Design the foot of a robot arm that hangs sideways on a lift's carriage. Heights are from the mounting face.

- Carriage: four M8 threads on a 132 mm circle. Two 8 mm pins stand 7 mm proud on the same circle, opposite each other and midway between bolts.
- First joint: its face meets the foot at 98 mm. A 66 mm pilot enters 6 mm deep. Two clamp halves grip a V rim of 94 mm outside, where it is 2.2 mm thick, and 88 mm at the neck, 15° flank, and need 5 mm below the face. A 3 mm dowel at 41.5 mm radius sets the angle.
- Cable: an M16 x 1.5 gland, 19 mm across flats, enters from the side at 24 mm height, in line with one pin. Inside, a 24 mm long plug and the cable's bend need about 110 mm of width.
- An M4 earth screw.

The arm tilts the foot with 140 N m, about double in an emergency stop. One per arm, 100 a year.

The foot is a hollow cone between two round interfaces, so I turn it from 6061 bar and mill the rest; at 100 a year a casting pattern saves little. It goes from 149 mm at the carriage to 115 mm under the clamp, with a 110 mm room inside for plug and cable. The room closes to the 66 mm pilot bore at the top.

The M8 bolts bear 14 mm above the face. Four scoops milled down the cone make room for washers and a key. They leave a 2.8 mm wall to the room. Even a plain ring that thin sees only 280,000 / 27,300 = 10 N/mm², and no bolt gets more than about 2,100 N.

One pin has a round hole. The other has a slot that is long toward the centre, so small errors in pitch don't jam it. The gland gets a 23 mm spot face and about 14 mm of thread in the thick lower wall. The earth thread sits on the cone.

The part in FreeCAD (millimetres):

```python
"""Foot."""

import math
import FreeCAD as App
import Part
from FreeCAD import Vector

BASE_HEIGHT = 162.5  # mounting face to axis 2
LEAD = 0.5  # lead-in chamfer
EDGE = 0.3  # broken edge; every cut edge that a hand meets is broken so, or tumbled
PITCH = {4: 0.7}
CLEAR = {8: 8.5}
PORT_BORE = 66
V_NECK = 88
V_RIM = 94
V_TIP = 2.2
V_ANGLE = 15
V_LENGTH = 5
DOWEL_D, DOWEL_L, DOWEL_R = 3, 8, 41.5


class Large:
    """Joint of axes 1 to 3. Z runs to the cap, X out of the side port; they cross at the origin."""
    port_r = 57
    face = -64.5


def polar(r, angle):
    return r * math.cos(math.radians(angle)), r * math.sin(math.radians(angle))


FOOT_D, FOOT_RIM, FOOT_H, FOOT_ROOM = 149, 13, BASE_HEIGHT + Large.face, 110
FOOT_PCD = 132
FOOT_SEAT = 14
FOOT_PIN = 8
FOOT_PIN_DEPTH = 8.5
FOOT_SLOT = (10, 8.03)
SCOOP_AT, SCOOP_R, SCOOP_FLARE = 67.8, 10, 30
FOOT_TOP_R, EARTH_Z, EARTH_ANGLE = Large.port_r + 0.5, 30, -30
GLAND_Z = 24
GLAND_SEAT = 69
GLAND_SPOT = 23
SLOPE = (FOOT_D / 2 - FOOT_TOP_R) / (FOOT_H - V_LENGTH - FOOT_RIM)
Z_AXIS = Vector(0, 0, 1)


def turn(angle):
    return App.Placement(Vector(0, 0, 0), App.Rotation(Z_AXIS, angle))


def place(x, y, z, tilt=0):
    """A spot, tilted about Y."""
    return App.Placement(Vector(x, y, z), App.Rotation(Vector(0, 1, 0), tilt))


def circle_of(count, d, z, start=0.0):
    return [place(*polar(d / 2, start + 360 * k / count), z) for k in range(count)]


def drill(spot, d, depth):
    """A hole's cutter. The spot lies on the face and looks out of it; the cutter stands 1 mm proud."""
    cutter = Part.makeCylinder(d / 2, depth + 1, Vector(0, 0, -depth))
    cutter.Placement = spot
    return cutter


def v_width(r):
    return V_TIP + (V_RIM / 2 - r) * math.tan(math.radians(V_ANGLE))


def arc(centre_x, centre_z, r, start, end):
    """An arc in the XZ plane."""
    points = []
    for angle in (start, (start + end) / 2, end):
        x, z = polar(r, angle)
        points.append(Vector(centre_x + x, 0, centre_z + z))
    return Part.Arc(*points).toShape()


def foot_profile():
    rim_r, room_r = 20, 6
    lean = math.atan(SLOPE)
    rim_z = FOOT_RIM - rim_r * math.tan(lean / 2)
    room_top = FOOT_H - 12
    rim = arc(FOOT_D / 2 - rim_r, rim_z, rim_r, 0, math.degrees(lean))
    room = arc(FOOT_ROOM / 2 - room_r, room_top - room_r, room_r, 90, 0)
    outside = Part.makePolygon([
        rim.Vertexes[-1].Point,
        Vector(FOOT_TOP_R, 0, FOOT_H - V_LENGTH),
        Vector(V_NECK / 2, 0, FOOT_H - V_LENGTH),
        Vector(V_NECK / 2, 0, FOOT_H - v_width(V_NECK / 2)),
        Vector(V_RIM / 2, 0, FOOT_H - V_TIP),
        Vector(V_RIM / 2, 0, FOOT_H - EDGE),
        Vector(V_RIM / 2 - EDGE, 0, FOOT_H),
        Vector(PORT_BORE / 2 + LEAD, 0, FOOT_H),
        Vector(PORT_BORE / 2, 0, FOOT_H - LEAD),
        Vector(PORT_BORE / 2, 0, room_top),
        Vector(FOOT_ROOM / 2 - room_r, 0, room_top),
    ])
    bottom = Part.makePolygon([
        Vector(FOOT_ROOM / 2, 0, room_top - room_r),
        Vector(FOOT_ROOM / 2, 0, LEAD),
        Vector(FOOT_ROOM / 2 + LEAD, 0, 0),
        Vector(FOOT_D / 2 - LEAD, 0, 0),
        Vector(FOOT_D / 2, 0, LEAD),
        Vector(FOOT_D / 2, 0, rim_z),
    ])
    return Part.Face(Part.Wire([rim] + outside.Edges + [room] + bottom.Edges))


GLAND = turn(270) * place(GLAND_SEAT, 0, GLAND_Z, 90)


def foot_holes():
    on_cone = turn(EARTH_ANGLE) * place(FOOT_D / 2 - SLOPE * (EARTH_Z - FOOT_RIM), 0, EARTH_Z,
                                        90 - math.degrees(math.atan(SLOPE)))
    foot_pin = place(0, FOOT_PCD / 2, 0, 180)
    # foot bolts
    holes = [drill(spot, CLEAR[8], FOOT_SEAT) for spot in circle_of(4, FOOT_PCD, FOOT_SEAT, 45)]
    # foot pin, drilled on under the reamer
    holes.append(drill(foot_pin, FOOT_PIN + 0.03, FOOT_PIN_DEPTH))
    holes.append(drill(foot_pin, 7.8, FOOT_PIN_DEPTH + 1))
    # The dowel only clocks the coupling; the pilot centres it.
    holes.append(drill(place(DOWEL_R, 0, FOOT_H), DOWEL_D - 0.02, DOWEL_L / 2))
    # cable gland
    holes.append(drill(GLAND, 16, GLAND_SEAT - FOOT_ROOM / 2 + 1))
    # earth, tapped
    holes.append(drill(on_cone, 4, 8))
    holes.append(drill(on_cone, 3.3, 8 + 3 * PITCH[4]))
    return holes


def scoop_outline():
    """The V with a round bottom that clears a foot bolt."""
    apex = SCOOP_AT - SCOOP_R / math.sin(math.radians(SCOOP_FLARE))
    x, y = polar(45, SCOOP_FLARE)
    back_x, back_y = polar(SCOOP_R / math.tan(math.radians(SCOOP_FLARE)), SCOOP_FLARE)
    upper, lower = Vector(apex + back_x, back_y, FOOT_SEAT), Vector(apex + back_x, -back_y, FOOT_SEAT)
    bottom = Part.Arc(upper, Vector(SCOOP_AT - SCOOP_R, 0, FOOT_SEAT), lower).toShape()
    sides = Part.makePolygon([lower, Vector(apex + x, -y, FOOT_SEAT), Vector(apex + x, y, FOOT_SEAT), upper])
    return Part.Face(Part.Wire([bottom] + sides.Edges))


def slot_outline():
    length, width = FOOT_SLOT
    r, half, y = width / 2, (length - width) / 2, -FOOT_PCD / 2
    a, b = Vector(r, y - half, 0), Vector(r, y + half, 0)
    c, d = Vector(-r, y + half, 0), Vector(-r, y - half, 0)
    return Part.Face(Part.Wire([
        Part.LineSegment(a, b).toShape(),
        Part.Arc(b, Vector(0, y + half + r, 0), c).toShape(),
        Part.LineSegment(c, d).toShape(),
        Part.Arc(d, Vector(0, y - half - r, 0), a).toShape(),
    ]))


foot = foot_profile().revolve(Vector(0, 0, 0), Z_AXIS, 360)

scoop = scoop_outline().extrude(Vector(0, 0, FOOT_H))
for angle in range(45, 360, 90):
    foot = foot.cut(scoop.rotated(Vector(0, 0, 0), Z_AXIS, angle))

gland_spot = Part.makeCylinder(GLAND_SPOT / 2, 10)
gland_spot.Placement = GLAND
foot = foot.cut(gland_spot)

# the second pin's slot
foot = foot.cut(slot_outline().extrude(Vector(0, 0, FOOT_PIN_DEPTH)))

for hole in foot_holes():
    foot = foot.cut(hole)

result = foot.removeSplitter()
Part.show(result)
```
